Threaded fittings can't be screwed into thin tank walls, so we need a socket for them. One design serves two places on each transformer, 600 pieces a year.

Both fittings, a sampling cock and a filler plug, have an M24 x 2 thread 20 long under a collar 40 across. A flat rubber ring under the collar, 31 outside, 24 bore and 5 thick, must be squeezed to 4 and no further.

The first place is the tank's end, a 4 mm plate. The axis lies 46 above the tank's floor, and nothing may stand out on the inside. The second is the crown of the conservator, a drum 460 across with a 3 mm shell. There the collar's seat lies 7 above the crown, and the socket may reach 20 into the drum.

The oil in the tank presses with up to 50 kPa and gets as hot as 100 °C. Both places are outdoors.

The fitting sets nearly every size. A recess 4 mm deep holds the rubber ring, and 20 mm of M24 x 2 follow, 16 of them engaged, so the socket is 24 high and threaded right through.

Squeezed from 5 to 4 mm, the ring grows from 31 to about 32.5 mm across. A recess of 34 lets it do so. The outside is 40, like the collar, which leaves a rim 3 mm wide. The collar lands on this rim and can't crush the ring.

It is turned from S235 bar and welded into a hole in either wall. The thread is tapped after welding, because the seam's heat could warp it.

In the tank's end the foot is flush with the inner face, and 20 mm stand outside. On the drum 7 mm stand outside and 14 mm dip below the shell. Pressure plays no part in the sizes: 50 kPa on the recess gives 45 N.

CAD program (FreeCAD, mm):

```python
"""Oil port."""

import FreeCAD as App
import Part
from FreeCAD import Vector

SEAL_GAP = 4
PORT_D = 40
PORT_L = 24
PORT_THREAD = 24
PORT_PITCH = 2
PORT_RECESS = 34
OIL_PORT = (PORT_D, PORT_L, PORT_THREAD, PORT_PITCH, PORT_L, PORT_RECESS)


def ring(outside, bore, height):
    return Part.makeCylinder(outside / 2, height).cut(Part.makeCylinder(bore / 2, height))


def boss(outside, height, d, pitch, tapped, recess=0):
    """Its foot on z = 0, its thread at the top. A fitting's collar seats on the rim round the recess."""
    p = ring(outside, round(d - pitch, 1), height)
    p = p.cut(Part.makeCylinder(d / 2, tapped, Vector(0, 0, height - tapped)))
    if recess:
        p = p.cut(Part.makeCylinder(recess / 2, SEAL_GAP, Vector(0, 0, height - SEAL_GAP)))
    return p.removeSplitter()


result = boss(*OIL_PORT)
Part.show(result)
```
